This wall closes the outer side of a welded drive housing on a beam assembly machine. Sizes run from its lower front corner, along the feed and up.

- The housing is 875 long and 745 high. Floor, roof and both end plates are welded to the wall.
- Two flanged bearing cartridges sit outside, at (480, 590) and (265, 220). Each has a 74 mm spigot 10 long, a 116 mm flange and four M10 bolts on a 94 mm circle at 45°.
- The first takes a screw's thrust, up to 22 kN outward.
- A chain tensioner's post is held by an M10 screw at (420, 475).
- A 357 mm sprocket at (655, 260) must come out through the wall, followed by a roller in blocks 330 wide.
- A 116 mm cartridge inside, at (240, 315), must be reachable.
- Cover lugs 40 wide are welded outside: at 90, 430 and 770 along, 13 to 23 up; and at 90 and 770, 734 to 744 up.
- 60 a year.

The wall is two-fifths openings, so I start with what must pass through it. The sprocket sets a window of 370 x 382, which leaves about 6 mm at each side of the 357 mm rim and also lets the 330 mm blocks through. A second window, 330 x 360, gives access to the inner cartridge. An upright 85 mm wide remains between the two.

The plate is 15 mm S235, laser-cut. That thickness gives the M10 cartridge bolts 13 mm of thread against the 22 kN thrust, 5.5 kN a bolt. The upper cartridge's flange keeps 37 mm of plate between itself and the nearest window. Window corners have a 30 mm radius.

Welding pulls a plate like this out of true. The two 74 mm seats are therefore cut small and bored to size once the housing is welded, in line with the opposite wall.

The model, in FreeCAD:

```python
"""Outer wall left.

X runs along the feed and Y up, from the roller's axis; the wall's lower front corner is at (-655, -260).
Z runs from the outer face into the housing.
"""

import math
import FreeCAD as App
import Part
from FreeCAD import Vector

PASS_Z = 615  # top of all rollers
HOUSE_Y = (-655, 220)
HOUSE_Z = (255, 1000)
OUTER_T = 15
WINDOWS = [(-600, -270, 540, 900), (-185, 185, 328, 710)]
ROLL_D = 200
ROLL_Z = PASS_Z - ROLL_D / 2
CART_PILOT = (74, 10)
CART_PCD = 94
WEB_Y = -175
WEB_Z = 845
CROSS_Y = -390
CROSS_Z = 475
SHOE_AT = (-235, 730)


def rect(x0, x1, y0, y1, r=0):
    box = Part.makeBox(x1 - x0, y1 - y0, OUTER_T, Vector(x0, y0, 0))
    if r:
        box = box.makeFillet(r, [e for e in box.Edges if e.BoundBox.ZLength > OUTER_T / 2])
    return box


def holes(d, points):
    return [Part.makeCylinder(d / 2, OUTER_T, Vector(x, y, 0)) for x, y in points]


def polar(r, angle):
    return r * math.cos(math.radians(angle)), r * math.sin(math.radians(angle))


def bolt_circle(d, count, start=0, x=0, y=0):
    return [(x + u, y + v) for u, v in (polar(d / 2, start + 360 * k / count) for k in range(count))]


wall = rect(*HOUSE_Y, *HOUSE_Z)
cuts = [rect(*window, 30) for window in WINDOWS]
for centre in ((WEB_Y, WEB_Z), (CROSS_Y, CROSS_Z)):
    cuts += holes(CART_PILOT[0], [centre])
    cuts += holes(10, bolt_circle(CART_PCD, 4, 45, *centre))
cuts += holes(10, [SHOE_AT])

result = wall.cut(cuts).translated(Vector(0, -ROLL_Z, 0))
Part.show(result)
```
